Each leg frame of our machining centre's bed has two legs that must not spread or rack when the carriage brakes. Design the tie between them.

The legs' facing sides are 940 apart. Each leg is 250 along the bed, with 12 mm corner radii, so its face is flat for 113 either side of the leg's centre. The tie's centre line lies 192 above the floor and 83 from the legs' centres. It may be up to 60 wide along the bed, or it runs onto the corner radius; the height is free up to 100.

It sees 4.3 kN of push or pull. Someone will also step on it sooner or later, so allow 1,000 N in the middle. It gets splashed with coolant and is painted with the frame. Yearly need: 200.

A boot loads this part harder than the machine does. Square tube of 60 x 60 x 5 in S235 takes the 4.3 kN at 4,300 / 1,057 = 4 MPa. A person in the middle gives 1,000 x 940 / 4 = 235,000 N mm, or 14 MPa.

Flat bar would carry the pull as well, but it would bend sideways under the push and underfoot. The closed tube is stiff in both directions and has no open side that collects chips.

Its 60 mm width uses all the flat that the leg offers at that place, so the tie's whole end meets flat steel. Only the fillet along its outer side lies on the start of the leg's radius. Across a 4 mm fillet the leg falls back 0.7 mm there, which the weld fills.

The tube is sawn square to 940, so it fits between the legs without trimming. A 6.5 mm vent in one upright side, away from standing coolant, lets air out during welding.

The part in build123d (millimetres):

```python
"""Leg tie, about its own middle. It is drawn with the vent down; in the frame it is turned a quarter about its length, so that the vent is in an upright side."""

from build123d import *

UP = (0, 0, 1)
DOWN = (0, 0, -1)
RIGHT = (1, 0, 0)
BACK = (0, 1, 0)
BED_W = 1500
SIDE = (160, 280, 10)
LEG = (140, 250, 8)
TIE = (60, 60, 5)
SIDE_X = (BED_W - SIDE[0]) / 2
LEFT_LEG_X = -410
LEG_GAP = (LEFT_LEG_X + LEG[0] / 2, SIDE_X - LEG[0] / 2)
HANGING = (Align.CENTER, Align.CENTER, Align.MAX)


def spot(point, normal=UP, x=None):
    """A place whose z axis is the normal."""
    return Plane(point, x_dir=x or (BACK if abs(normal[0]) > 0.5 else RIGHT), z_dir=normal).location


def holes(points, normal, d, depth, counterbore=None, lead_in=0):
    """Holes into the face that looks along the normal."""
    with Locations(*[spot(p, normal) for p in points]):
        Cylinder(d / 2, depth, align=HANGING, mode=Mode.SUBTRACT)
        if counterbore:
            Cylinder(counterbore[0] / 2, counterbore[1], align=HANGING, mode=Mode.SUBTRACT)
        if lead_in:
            Cone(d / 2, d / 2 + lead_in, lead_in, align=HANGING, mode=Mode.SUBTRACT)


ACROSS = {"X": Plane.YZ, "Y": Plane.XZ, "Z": Plane.XY}


def tube(section, axis, length, vent=True):
    """A cold-formed hollow section about the origin, with a vent for welding in its underside or back."""
    width, height, wall = section
    with BuildSketch(ACROSS[axis]) as sketch:
        RectangleRounded(width, height, 1.5 * wall)
        RectangleRounded(width - 2 * wall, height - 2 * wall, 0.5 * wall, mode=Mode.SUBTRACT)
    extrude(sketch.sketch, length / 2, both=True)
    if vent:
        holes(*(([(0, height / 2, 0)], BACK) if axis == "Z" else ([(0, 0, -height / 2)], DOWN)), 6.5, wall)


section = TIE
axis = "X"
length = LEG_GAP[1] - LEG_GAP[0]

with BuildPart() as part:
    tube(section, axis, length)

result = part.part
```
